Last gear of a toy's drive: it turns a level axle from a vertical pinion.

Measured along the axle from the pinion's axis:

- Pinion: PA6, module 0.6, 10 teeth, profile shift +0.3. Its lower face is 3.4 mm above the axle's centre, its upper face 7.2 mm.
- Reduction: 1.4 to 1.
- Axle: 3 mm steel, knurled here; this gear must not slip or drift on it.
- A fixed bearing cheek stands at 6.8 mm and can take the tooth thrust.
- A cover lies 5.6 mm below the axle's centre.
- Duty: 227 rpm; up to 53 mN m if the motor stalls.
- Volume: 60,000 a year. Greased once, then closed in.

With 10 teeth on the pinion, a ratio of 1.4 asks for 14. A crown wheel suits the right angle here, because it tolerates small errors of the pinion's height, unlike a bevel pair.

The teeth run from 4.15 to 5.1 mm in radius, wider at the root and finer at the tip toward the rim. The web ends at 5.3 mm, which leaves 0.3 mm over the cover; there is no room for a larger wheel.

The hub is 6.7 mm long, from the pinion's axis to 0.1 mm short of the cheek. That length gives the 2.92 mm bore its grip on the axle, and the end face takes the thrust that pushes the crown away from the pinion. At 5.6 mm across, the hub passes 0.6 mm under the pinion.

Acetal is moulded for it, as it runs well with a PA6 mate. At stall the teeth carry 53 / 4.6 = 11.5 N.

The model, in CadQuery:

```python
"""Axle crown. z = 0 is the hub's end at the cheek, 6.7 mm from the pinion's axis; z runs along the axle toward that axis."""

import cadquery as cq

JOURNAL_PRESS_D = 2.92
CHEEK_X = (6.8, 8.6)
COARSE = 0.6
PINION_TEETH = 10
AXLE_TEETH = 14
AXLE_TOOTH = [(4.15, 1.22, 0.56), (5.1, 1.88, 0.28)]
CROWN_WEB, CROWN_ROOT, CROWN_TIP = 1.2, 1.4, 0.35  # the root lies CROWN_ROOT modules under the pitch plane
AXLE_CROWN_L = CHEEK_X[0] - 0.1
AXLE_CROWN_Z = AXLE_CROWN_L - COARSE * (PINION_TEETH / 2 + CROWN_ROOT) - CROWN_WEB


def turned(profile):
    """A profile of (radius, height) points, closed along its axis and revolved."""
    points = [(0, profile[0][1]), *profile, (0, profile[-1][1])]
    return cq.Workplane("XZ").polyline(points).close().revolve(360, (0, 0), (0, 1))


def bore(d, length):
    """A hole for a shaft, with a lead-in at both ends."""
    return turned([(d / 2 + 0.2, 0), (d / 2, 0.3), (d / 2, length - 0.3), (d / 2 + 0.2, length)])


def crown(module, count, tooth):
    """A crown wheel on z = 0 with a gap toward +x. Its teeth get wider at the root and finer at the tip toward the rim."""
    top = CROWN_WEB + module * CROWN_ROOT + CROWN_TIP
    ends = [
        cq.Wire.makePolygon(
            [cq.Vector(r, -root / 2, CROWN_WEB), cq.Vector(r, root / 2, CROWN_WEB), cq.Vector(r, tip / 2, top), cq.Vector(r, -tip / 2, top)],
            close=True,
        )
        for r, root, tip in tooth
    ]
    one = cq.Solid.makeLoft(ends, True)
    teeth = cq.Workplane("XY").polarArray(0, 180 / count, 360, count).eachpoint(lambda loc: one.moved(loc))
    return cq.Workplane("XY").circle(tooth[1][0] + 0.2).extrude(CROWN_WEB).union(teeth)


result = (
    turned([(2.7, 0), (2.8, AXLE_CROWN_Z + CROWN_WEB), (2.7, AXLE_CROWN_L)])
    .union(crown(COARSE, AXLE_TEETH, AXLE_TOOTH).translate((0, 0, AXLE_CROWN_Z)))
    .cut(bore(JOURNAL_PRESS_D, AXLE_CROWN_L))
)
```
